- Stops a sliding steel rack from lifting out of its open-topped guide.
- Datum: the guide's top face (z = 0), its outer side (y = 0, inward positive) and its middle (x = 0).
- Guide: 190 long. Its outer wall is 13.9 wide, with 6.6 holes for M6 screws at x ±45, y 7.
- Rack: a flat shoulder from y 14 to 18 runs 0.2 below the guide's top. Teeth stand up beyond y 18, and a gear turns there.
- Movement: up to 95 mm at 200 mm/s, lightly oiled.
- Load: in a jam the rack lifts with 440 N, close to one screw.
- Quantity: 20 a year, two per machine.

The rack rubs on this strip only when it tips, but then it is steel under load. Phosphor bronze runs against it without galling, and it is the cheaper piece to replace.

I laser cut it from 3 mm sheet, 190 x 17, with two 6.6 holes. The width comes from the teeth: they begin at y 18, so the strip ends at y 17. That clears them by 1 mm and still covers 3 mm of shoulder.

The rack pushes the strip up, off the guide's wall, so it is the 10 mm screw heads that hold it. Thin as it is, it reaches only 5 mm past them, so beside a screw it hardly bends across its width. Its ends, 50 mm beyond the screws, are springy. They give about a tenth of a millimetre, then the rack meets the stiff part at a screw, and that is where the 440 N goes.

The part in CadQuery (millimetres):

```python
"""Rack keeper. Its origin is the middle of its underside, 8.5 in from the guide's outer side, and y points outward."""

import cadquery as cq

CLEARANCE = {3: 3.4, 4: 4.5, 5: 5.5, 6: 6.6, 8: 9, 10: 11}
RACK_OFFSET = 30
GEAR_W = 16
GUIDE_X = (-95, 95)
GUIDE_OUTER_Y = 56
KEEPER_Y = (RACK_OFFSET + GEAR_W / 2 + 1, GUIDE_OUTER_Y)
KEEPER_Z = (54, 57)
GUIDE_SCREW_D = 6
GUIDE_SCREWS = [(-45, 49), (45, 49)]

length = GUIDE_X[1] - GUIDE_X[0]
width = KEEPER_Y[1] - KEEPER_Y[0]
thickness = KEEPER_Z[1] - KEEPER_Z[0]
middle_y = sum(KEEPER_Y) / 2

keeper = (
    cq.Workplane("XY")
    .rect(length, width)
    .pushPoints([(x, y - middle_y) for x, y in GUIDE_SCREWS])
    .circle(CLEARANCE[GUIDE_SCREW_D] / 2)
    .extrude(thickness)
)

result = keeper
```
